For the upper arm I need one half of the shell between the shoulder's turning joint and the elbow. The other half meets it on the plane z = 0.

Datum: elbow axis along z, x toward the hand, mm. At x -182 the shell meets a fixed ring, 85 in diameter, centred on y 20; the shell turns against it. At the elbow a joint of 72 diameter passes right through along z. The forearm ends in a fork of 44 half width, whose cheeks begin at z ±25 and whose root lies at x 47; it swings from straight to 135 degrees, toward -y. The forearm's metal link swings inside the fork: its foot lies at x 46, and its blade begins at z 24.5 on one arm and at z -24.5 on the other.

The link inside is 21 thick, so its face lies at z 10.5, with M3 threads at (-140, 5) and (-60, 28). Knocks and splashes, no real load. The same half serves both arms: 100 a year.

The shell has to go from a round 85 mm end to a narrow drum between two moving cheeks, with its middle shifted by 20 mm on the way. That free shape, at 100 a year, suits printing in PA12 and painting; a mould would not pay.

The wall is 2.5 mm. The upper end is 85 mm across, to match the ring, and stops 1.5 mm short of it. Round the elbow the shell becomes a drum of 44 mm radius, open at its end for the joint. It reaches to z 23.5, which leaves 1.5 mm to the fork's cheek and 3 mm to its root, 1 mm to the blade of the metal link and 2 mm to that link's foot. The drum's far rim stands 104 mm beyond the nearest screw, where a painted print can stray by about 0.5 mm: a drum up to z 24 would have only that much to the blade, and could rub on it. Above the drum, the sides are cut back along the forearm's sweep with 0.8 mm to spare, and a wall closes the cut. Between the cheeks there is no such cut: at full bend the corner of the fork's root comes to about (-62.4, -4). A plain taper would leave it under 0.5 mm, and two painted prints could rub there. So the shell's -y side is drawn in by about 1 mm round x -62, which leaves over 1 mm to the fork, and still over 1 mm to the link inside. The other half's designer is asked for the same two sizes, a drum that ends at z -23.5 and a -y side drawn in alike, so that it clears too and the halves meet flush.

Two 10 mm bosses stand on the link. The M3 heads sink into 6.5 mm wells over a 2 mm floor. The edge keeps 0.2 mm from the middle plane, so the two halves meet with a 0.4 mm seam.

CAD program (CadQuery, mm):

```python
"""Upper arm cover A."""

import math
import cadquery as cq


def polar(r, a):
    return r * math.cos(math.radians(a)), r * math.sin(math.radians(a))


REACH = 180  # of the upper arm's link
RING_H = 21  # the elbow's gear ring
ELBOW_COVER_HOLES = ((-140, 5), (-60, 28))
WALL, SEAM = 2.5, 0.4
CLEAR_D = 3.4  # clearance hole
BOSS_D, WELL_D, BOSS_FLOOR = 10, 6.5, 2  # round the covers' M3 screws
FOREARM_HALF = 44
UPPER_ARM_ROWS = ((-REACH - 0.5, 42.5, -42.5, 42.5, 2, 2, 20), (-130, 42, -42, 42, 2, 2, 20), (-100, 39.5, -41, 41, 2.1, 2.1, 21), (-80, 35.5, -39.5, 39.5, 2.3, 2.3, 23.5),
                  (-62, 29.4, -36.5, 36.5, 2.6, 2.6, 27.1), (-48, 28, -32, 32, 3.2, 3.2, 25.5), (-30, 26.2, -25.5, 25.5, 4.5, 4.5, 23.4), (2, 23, -23, 23, 5, 5, 20.6))  # at -62 the -y side is drawn in, clear of the fork's root at full bend
SWING_GAP = 0.8  # between covers that move on each other
TONGUE_R = 44
TONGUE_HALF = 23.5  # 1 short of the blade of the forearm's metal link
ELBOW_SWING = (0, 135)


def section(x, half, low, high, n_low, n_high, shift):
    """The outline across X at x, widest at z = 0. n: 2 an ellipse, 3 full, 6 nearly square."""
    edges = []
    for height, power in ((high, n_high), (low, n_low)):
        turns = [k * math.pi / 400 for k in range(401)]
        fine = [cq.Vector(x, shift + half * math.copysign(abs(math.cos(t)) ** (2 / power), math.cos(t)), height * abs(math.sin(t)) ** (2 / power) * (0 < k < 400)) for k, t in enumerate(turns)]
        run = [0.0]
        for a, b in zip(fine, fine[1:]):
            run.append(run[-1] + (b - a).Length)
        points = [fine[0]]
        for k in range(1, 14):
            s = run[-1] * k / 14
            i = sum(r <= s for r in run) - 1
            points.append(fine[i] + (fine[i + 1] - fine[i]) * ((s - run[i]) / (run[i + 1] - run[i])))
        points.append(fine[-1])
        ways = [cq.Vector(0, 0, math.copysign(run[-1] / 14, sign * height)) for sign in (1, -1)]
        edges.append(cq.Edge.makeSpline(points, tangents=ways, parameters=list(range(15)), scale=False))
    return cq.Wire.assembleEdges(edges)


def even(rows):
    """Rows at even steps, on curves that pass through the given ones and never overshoot them."""
    steps = [math.hypot(b[0] - a[0], max(abs(v - u) for u, v in zip(a[1:4], b[1:4]))) for a, b in zip(rows, rows[1:])]
    rates = [[(v - u) / h for u, v in zip(a, b)] for a, b, h in zip(rows, rows[1:], steps)]
    slopes = [rates[0], *([2 * p * q / (p + q) if p * q > 0 else 0 for p, q in zip(a, b)] for a, b in zip(rates, rates[1:])), rates[-1]]
    out, count = [], min(max(round(sum(steps) / 10), 16), 36)
    for i in range(count):
        s, k = i * sum(steps) / (count - 1), 0
        while k < len(steps) - 1 and s > steps[k]:
            s, k = s - steps[k], k + 1
        t, h = s / steps[k], steps[k]
        out.append([(1 + 2 * t) * (1 - t) ** 2 * a + t * (1 - t) ** 2 * h * p + t * t * (3 - 2 * t) * b + t * t * (t - 1) * h * q for a, b, p, q in zip(rows[k], rows[k + 1], slopes[k], slopes[k + 1])])
    return out


def lofted(rows, wall=0.0):
    """A smooth solid through rows (x, half width, low, high, n below, n above, shift); with wall, the room inside it, which runs past the open ends."""
    near = [(rows[max(k - 1, 0)], rows[min(k + 1, len(rows) - 1)]) for k in range(len(rows))]
    rows = [(row[0], *(row[i] - math.copysign(wall * math.hypot(1, (b[i] - a[i]) / (b[0] - a[0])), row[i]) for i in (1, 2, 3)), *row[4:]) for row, (a, b) in zip(rows, near)]
    if wall:
        rows[0] = (rows[0][0] - 1, *rows[0][1:])
        rows[-1] = (rows[-1][0] + 1, *rows[-1][1:])
    return cq.Workplane(obj=cq.Solid.makeLoft([section(*row) for row in even(rows)]))


def both_sides(points):
    """An outline from its half at +y."""
    return [*points, *((x, -y) for x, y in points[::-1])]


def fork_room(grow):
    """What the forearm sweeps above the upper arm's drum as it bends, from +x toward -y."""
    r = FOREARM_HALF + SWING_GAP + grow
    half = (ELBOW_SWING[1] - ELBOW_SWING[0]) / 2
    start = polar(r, half + 90)
    outline = both_sides([start, polar(r / math.sin(math.radians(20)), half + 20), (3 * r, 3 * r)])
    low = TONGUE_HALF - grow
    return (
        cq.Workplane("XY", origin=(0, 0, low))
        .polyline(outline)
        .threePointArc((-r, 0), start)
        .close()
        .extrude(60 - low)
        .rotate((0, 0, 0), (0, 0, 1), -ELBOW_SWING[0] - half)
    )


def at_screws(d, low, high):
    """Cylinders on the cover's screws, measured from the metal that these go into."""
    return (
        cq.Workplane("XY", origin=(0, 0, RING_H / 2 + low))
        .pushPoints(ELBOW_COVER_HOLES)
        .circle(d / 2)
        .extrude(high - low)
    )


# A tube that tapers into the drum round the elbow
drum = cq.Workplane("XY").circle(TONGUE_R).extrude(TONGUE_HALF, both=True)
skin = lofted(UPPER_ARM_ROWS).union(drum)
room = lofted(UPPER_ARM_ROWS, wall=WALL).cut(fork_room(WALL)).cut(at_screws(BOSS_D, 0, 60))

whole = (
    skin.cut(fork_room(0))
    .cut(room)
    .cut(cq.Workplane("XY").circle(TONGUE_R - WALL).extrude(30, both=True))
    .cut(at_screws(CLEAR_D, -1, BOSS_FLOOR + 1))
    .cut(at_screws(WELL_D, BOSS_FLOOR, 60))
)

# The half above the seam
below = cq.Workplane("XY", origin=(0, 0, SEAM / 2)).rect(1000, 1000).extrude(-500)
result = whole.cut(below)
```
